- Closes the line end of one pole of a 160 A circuit breaker. Arc gas must get out above the terminal, and the cable lug must stay walled off from the arc.
- Datum: heights from the breaker's back, depths inward from the terminal bay's rear face, widths about the pole's centre.
- It stands in a slot in the case, depth 0 to 3.8, 23.4 wide at height 15 and 24.5 at height 76. A block supports it at 15; the cover closes the slot at 76.5. Above 15 the slot has no inner wall: the case stays open at the same width past depth 7.
- A live strap passes through at heights 15 to 18, 12 wide, and 16 wide beyond depth 3.8. It then rises, its near face at depth 6.8 and its inside bend 3 in radius.
- A lug 18 wide lies on the strap and may reach depth 4, which is 10 past its screw. Leave it 9 of height.
- A tongue of the deck inside, heights 49 to 51.5, reaches out to depth 2.6 and must lock the plate.
- Gas arrives below height 43, and from a duct at 44.5 to 49.
- 300,000 a year.

The plate meets arc gas on one side and a live lug on the other, so it is BMC, which chars rather than melts. Compression moulding suits 300,000 a year, and the niche and slots draw along the plate's thickness with 1° of draft.

The plate is 3.6 thick to fill its slot. The lug needs a niche 4.0 deep, more than that thickness. Up to height 29.3 the back is therefore thickened to 5.9, which leaves 1.9 of wall behind the lug and 0.8 of air to the strap's riser. The niche is 20 wide and reaches height 27.5. Below it a 12.5 wide slot passes the strap.

Above the lug are three gas slots, 19.6 × 2.6 with 1.6 webs, and a fourth 3.1 high for the duct. Together they open about 200 mm². A groove across the back, 1.2 deep and 2.7 high, takes the deck's tongue, so the plate needs no screw.

The model, in FreeCAD:

```python
"""Vent plate. Depth 0 here is its outer face, 0.1 inside the terminal bay's rear face; depths run along -y."""

import math
import FreeCAD as App
import Part
from FreeCAD import Vector

PITCH = 30
RIM = 76.5
DUCT = 44.5
SEAT = 49
DECK = 51.5
CHAMBER = 11.6
DRAFT = 0.5
BAY_FLOOR = 10.5
SHELF = 15
STRAP_T = 3
STRAP_W = 16
PAD_W = 12
PAD_TOP = SHELF + STRAP_T


def slope(height, angle=DRAFT):
    return height * math.tan(math.radians(angle))


def prism(halves, zs, levels, draft=0):
    """A trapezoid across the poles, extruded between two depths along -y, narrowing toward the end.

    halves are its half widths at the two heights zs.
    """
    start, end = levels
    lean = (halves[1] - halves[0]) / (zs[1] - zs[0])
    side = math.hypot(1, lean)

    def profile(depth, inset):
        bottom = halves[0] + inset * (lean - side)
        top = halves[1] - inset * (lean + side)
        z0, z1 = zs[0] + inset, zs[1] - inset
        return Part.makePolygon([
            Vector(-bottom, -depth, z0),
            Vector(bottom, -depth, z0),
            Vector(top, -depth, z1),
            Vector(-top, -depth, z1),
            Vector(-bottom, -depth, z0),
        ])

    inset = slope(abs(end - start), draft)
    return Part.makeLoft([profile(start, 0), profile(end, inset)], True, True)


def block(half, zs, levels, draft=0):
    return prism((half, half), zs, levels, draft)


def span(half, middle):
    return middle - half, middle + half


VENT_T, NICHE = 3.6, 27.5


def vent_niche():  # the strap's slot, and room for a lug that reaches 10 past its screw
    lug = block(10, (PAD_TOP - 0.3, NICHE), (0, VENT_T + 0.4), 1)
    strap = block(PAD_W / 2 + 0.25, (BAY_FLOOR, PAD_TOP), (0, VENT_T + 0.4), 1)
    return lug.fuse(strap)


low, high, foot = CHAMBER, CHAMBER + slope(RIM - SHELF), VENT_T + 2.3
p = prism((low, high), (SHELF, RIM - 0.1), (0, VENT_T), 1)
p = p.fuse(block(low - 0.1, (SHELF + 0.1, NICHE + 1.8), (VENT_T, foot), 1))
p = p.cut(vent_niche())
p = p.cut(block(STRAP_W / 2 + 0.25, (0, PAD_TOP + 1.05), (foot, VENT_T), 1))
p = p.cut(block(PITCH, (SEAT - 0.1, DECK + 0.1), (VENT_T, VENT_T - 1.2)))  # takes the deck's tongue
for zs in (*[span(1.3, 31.5 + 4.2 * i) for i in range(3)], (DUCT, SEAT - 1.4)):  # three slots for the line chute, one for the duct
    p = p.cut(block(9.8, zs, (VENT_T, 0), 1))

result = p.removeSplitter()
Part.show(result)
```
